Design the plate that joins the motor of an electric cylinder to its barrel. Zero is the barrel's rear face, and the motor's face lies 6.5 mm behind it.

The barrel has M3 threads at 17.5 mm across and 8.75 mm up and down. Two 3 mm dowels stand 3 mm out of it, 7.5 mm either side of centre and 17.5 mm below the axis. Its corners are cut away beyond 12.25 mm from the centre lines.

The motor has M3 threads on a 31 mm square. Its 30.96 mm pilot passes through your plate and centres in the barrel's 31 mm bore. The motor must sit flat.

At assembly the piston goes through as well. It measures 30.9 mm over its guide bands and has a key on each side, 6.06 mm wide and reaching 17.1 mm from the axis.

Thrust is 280 N either way. The outline must stay within 48 mm square. We build 2,000 a year.

The plate has to pass the drive and then hold it. It is milled from 6061-T6, 43 mm square and 6.5 mm thick.

The opening is 31.2 mm, slightly wider than the barrel's bore, so the motor's pilot finds its centre in the barrel and not here. Two side slots, 7.4 mm wide and reaching 18 mm from the axis, let the keys through. The dowels keep these slots in line with the barrel's keyways.

The barrel screws go in from the rear before the motor is fitted. Their heads are sunk 3.3 mm, which leaves 3.2 mm of metal under them and a flat face for the motor. The motor screws come from the other side, with their heads in the barrel's open corners, so the motor can come off without touching the barrel joint.

At 280 N each of the four screws carries 70 N. The thinnest place is about 0.6 mm, between a head's seat and the chamfered opening; it carries no head.

The model, in FreeCAD:

```python
"""Rear flange. z = 0 is the face toward the motor; the barrel's rear face, the brief's zero, is at z = 6.5. y is up."""

import FreeCAD as App
import Part
from FreeCAD import Vector

EDGE = 0.3  # edge break
M3 = 3
CLEAR = {2: 2.4, 3: 3.4}
CAP_SEAT_D, CAP_SEAT_DEPTH = 6.2, 3.3
END_SCREW_X, END_SCREW_Y = 17.5, 8.75
END_SCREWS = [(i * END_SCREW_X, k * END_SCREW_Y) for i, k in ((1, 1), (-1, 1), (-1, -1), (1, -1))]
REAR_DOWELS = [(-7.5, -17.5), (7.5, -17.5)]
FLANGE_W, FLANGE_R = 43, 3
REAR_T = 6.5
MOTOR_PITCH = 31  # NEMA 17
MOTOR_HOLES = [(i * MOTOR_PITCH / 2, k * MOTOR_PITCH / 2) for i, k in ((1, 1), (-1, 1), (-1, -1), (1, -1))]
DOWEL_HOLE_D, DOWEL_HOLE_DEPTH = 3.05, 4.5  # the flanges slip over their dowels
PASSAGE_D = 31.2  # the piston and the motor's pilot pass through the rear flange
KEY_PASS_W, KEY_PASS_TO, KEY_PASS_R = 7.4, 18, 1.7


def rounded_block(length, width, height, radius):
    """Block centred on the z axis, standing on z = 0, with its upright edges rounded."""
    block = Part.makeBox(length, width, height, Vector(-length / 2, -width / 2, 0))
    upright = [e for e in block.Edges if e.BoundBox.ZLength > height / 2]
    return block.makeFillet(radius, upright)


def rear_flange_passage():
    bore = Part.makeCylinder(PASSAGE_D / 2, REAR_T)
    keys = rounded_block(2 * KEY_PASS_TO, KEY_PASS_W, REAR_T, KEY_PASS_R)
    return bore.fuse(keys).removeSplitter()


flange = rounded_block(FLANGE_W, FLANGE_W, REAR_T, FLANGE_R)
flange = flange.makeChamfer(EDGE, [e for e in flange.Edges if e.BoundBox.ZLength < 0.01])
flange = flange.cut(rear_flange_passage())
flange = flange.cut(Part.makeCone(PASSAGE_D / 2 + EDGE, PASSAGE_D / 2 - EDGE, 2 * EDGE))

holes = []
for x, y in MOTOR_HOLES:
    holes.append(Part.makeCylinder(CLEAR[M3] / 2, REAR_T + 2, Vector(x, y, -1)))
for x, y in REAR_DOWELS:
    holes.append(Part.makeCylinder(DOWEL_HOLE_D / 2, DOWEL_HOLE_DEPTH, Vector(x, y, REAR_T - DOWEL_HOLE_DEPTH)))
for x, y in END_SCREWS:  # these heads lie under the motor
    holes.append(Part.makeCylinder(CLEAR[M3] / 2, REAR_T + 2, Vector(x, y, -1)))
    holes.append(Part.makeCylinder(CAP_SEAT_D / 2, CAP_SEAT_DEPTH, Vector(x, y, 0)))
for hole in holes:
    flange = flange.cut(hole)

result = flange
Part.show(result)
```
